A radio that gives off up to 3 W sits in a 31 x 92 mm window in a drone's belly of 2 mm phenolic laminate, above a 5 mm antenna cover of ASA plastic that would trap its heat. Design the part between belly and cover that carries the radio and takes its heat outward, within the cover's 70 x 112 mm outline.

From the outline's centre, with x along the 70 mm side, the window is centred at x = -8.5. The radio's base is 17 x 56 mm and has M3 threads at (-14.5, ±18). M3 cover screws pass at (-28.5, ±30) and (12, ±22). Two antenna sockets with 8 mm hexagons sit at (5, ±38), and a 12 mm threaded barrel passes at (2, 0). It works outdoors from -25 to 38 °C; 400 are made a year.

Aluminium 6061 sheet, 2 mm thick, fills the whole 70 x 112 mm outline, so the radio's heat spreads over the belly around the window and over the cover. If all 3 W went one way along 30 mm of plate, the drop would be 3 x 0.03 / (167 x 0.00014) = 4 K. Thicker sheet would gain little.

Getting the heat off the plate costs far more. The open edge measures only 0.0007 m², and the laminate belly insulates and backs onto the closed fuselage, so only the cover is counted. In still air, at 10 W/m²K, the rise is 3 x (0.005 / (0.17 x 0.0078) + 1 / (10 x 0.0078)) = 50 K, which makes 88 °C on a 38 °C day. In flight, at about 25 W/m²K, it is 27 K, which makes 65 °C. The radio must therefore be rated for at least 70 °C at its base, and on the ground be held to 1.5 W of heat, which makes 63 °C.

Everything else is holes, so the part is laser-cut flat and needs no bending or milling. The six screw holes are 3.4 mm. The barrel's hole is 12.4 mm. The antenna holes are 10 mm, because a socket's hexagon measures 9.2 mm over its corners and can then pass through the plate. The corners are rounded to 6 mm. Black anodising protects the exposed edge.

The model, in build123d:

```python
"""Heat spreader."""

from functools import cache
from build123d import *

ARM_X = 408
CLEAR = {3: 3.4, 4: 4.5}
BULKHEAD_T = 6
CORE_L = 40
PANEL_X = 353
PANEL_L = 70
PANEL_W = 112
PANEL_SCREWS = [(x, side * y) for x, y in ((-28.5, 30), (ARM_X - CORE_L - BULKHEAD_T / 2 - PANEL_X, 22)) for side in (-1, 1)]
SMA_X = 5
SMA_Y = 38
SENSOR_X = 2
SENSOR_D = 12
RADIO_X = -14.5
RADIO_SCREW_Y = 18
SPREADER_T = 2
SMA_ROOM = 10


def holes(points, diameter):
    with Locations(*points):
        Circle(diameter / 2, mode=Mode.SUBTRACT)


SMA_AT, RADIO_SCREWS = [(SMA_X, -SMA_Y), (SMA_X, SMA_Y)], [(RADIO_X, -RADIO_SCREW_Y), (RADIO_X, RADIO_SCREW_Y)]


@cache
def make_heat_spreader():
    """It lies between belly and antenna cover, and spreads the radio's heat over both."""
    with BuildPart() as plate:
        with BuildSketch():
            RectangleRounded(PANEL_L, PANEL_W, 6)
            holes(PANEL_SCREWS + RADIO_SCREWS, CLEAR[3])
            holes(SMA_AT, SMA_ROOM)
            holes([(SENSOR_X, 0)], SENSOR_D + 0.4)
        extrude(amount=SPREADER_T)
    return plate.part


result = make_heat_spreader()
```
